Twelve separately wound teeth close into the stator ring of a ten-pole servo motor. Each tooth is a 38 mm stack of this sheet.

- The ring is 76.08 mm outside, for a shrink fit in a 76 mm housing. Neighbouring teeth must find each other's position.
- The rotor is 48 mm across and needs 0.5 mm of air.
- Its field averages about 0.8 T over each tooth's pitch at the bore, and alternates at 250 Hz, at top speed 500 Hz.
- Each tooth takes 41 turns of 0.73 mm wire, wound before the ring is closed.
- An end insulator locates by a 1.6 mm peg on the tooth's centre line, 35.4 mm from the motor axis.
- A 2 mm dowel stands 0.7 mm into the housing's bore and clocks one tooth.
- About 128 million sheets a year.

Alternating flux calls for thin sheet. Eddy loss grows with the square of thickness, so 0.5 mm sheet would double that of the 0.35 mm M270-35A chosen here. The strip comes with bonding varnish and is blanked in a progressive die; 107 sheets and their varnish make 38 mm.

The tooth is 7 mm wide. It gathers a pitch of 12.8 mm, so it carries 0.8 x 12.8 / 7 = 1.5 T. Half of that flux turns each way into the yoke, which is 3.5 mm deep at the joint, half the tooth's width. The tip spreads to 10 mm to collect flux and hold the coil.

A bead of 0.8 mm radius on one flank locks into a groove on the next tooth's sheet. The 1.8 mm peg hole and the dowel's notch, 2.1 wide and 0.8 deep, lie on the centre line, where the flux divides. Every sheet has the notch, so one die serves all teeth.

The part in CadQuery (millimetres):

```python
"""Stator lamination."""

from math import cos, radians, sin, tan
import cadquery as cq

STATOR_D = 76
TEETH = 12
SHRINK_FIT = 0.08
STATOR_SHEET = 0.35
HALF_PITCH = 180 / TEETH
STATOR_BORE, TOOTH_W, TIP_W, TIP_ROOT, TIP_SLOPE, SLOT_BOTTOM, SLOT_R = 49, 7, 10, 25.35, 65, 33.4, 0.5
BEAD_AT, BEAD_R, BEAD_PLAY = 36.3, 0.8, 0.02
PEG_AT = 35.4
PEG_D = 1.8
KEY_NOTCH_W, KEY_NOTCH_DEPTH, KEY_NOTCH_R = 2.1, 0.8, 0.3


def polar(radius, angle):
    return radius * cos(radians(angle)), radius * sin(radians(angle))


def outline(corners):
    """A sheet-thick plate through corners (x, y)."""
    return cq.Workplane("XY").polyline(corners).close().extrude(STATOR_SHEET)


TIP_EDGE = TIP_ROOT - (TIP_W - TOOTH_W) / 2 / tan(radians(TIP_SLOPE))

far = STATOR_D
sector = outline([(0, 0), polar(far, -HALF_PITCH), polar(far, HALF_PITCH)])
slot = (
    outline([(0, TIP_W / 2), (TIP_EDGE, TIP_W / 2), (TIP_ROOT, TOOTH_W / 2), (SLOT_BOTTOM, TOOTH_W / 2), (SLOT_BOTTOM, far), (0, far)])
    .edges("|Z").edges("<Y").fillet(SLOT_R)
)
floor, side = STATOR_D / 2 - KEY_NOTCH_DEPTH, KEY_NOTCH_W / 2
key_notch = (
    outline([(floor, -side), (far, -side), (far, side), (floor, side)])
    .edges("|Z").edges("<X").fillet(KEY_NOTCH_R)
)

# The bead locks into the next segment's groove
bead = cq.Workplane("XY").moveTo(*polar(BEAD_AT, HALF_PITCH)).circle(BEAD_R).extrude(STATOR_SHEET)
groove = cq.Workplane("XY").moveTo(*polar(BEAD_AT, -HALF_PITCH)).circle(BEAD_R + BEAD_PLAY).extrude(STATOR_SHEET)
peg_hole = cq.Workplane("XY").moveTo(PEG_AT, 0).circle(PEG_D / 2).extrude(STATOR_SHEET)

lamination = (
    cq.Workplane("XY")
    .circle((STATOR_D + SHRINK_FIT) / 2)
    .circle(STATOR_BORE / 2)
    .extrude(STATOR_SHEET)
    .intersect(sector)
    .cut(slot)
    .cut(slot.mirror("XZ"))
    .union(bead)
    .cut(groove)
    .cut(peg_hole)
    # The top segment's notch runs on the frame's dowel
    .cut(key_notch)
)

result = lamination
```
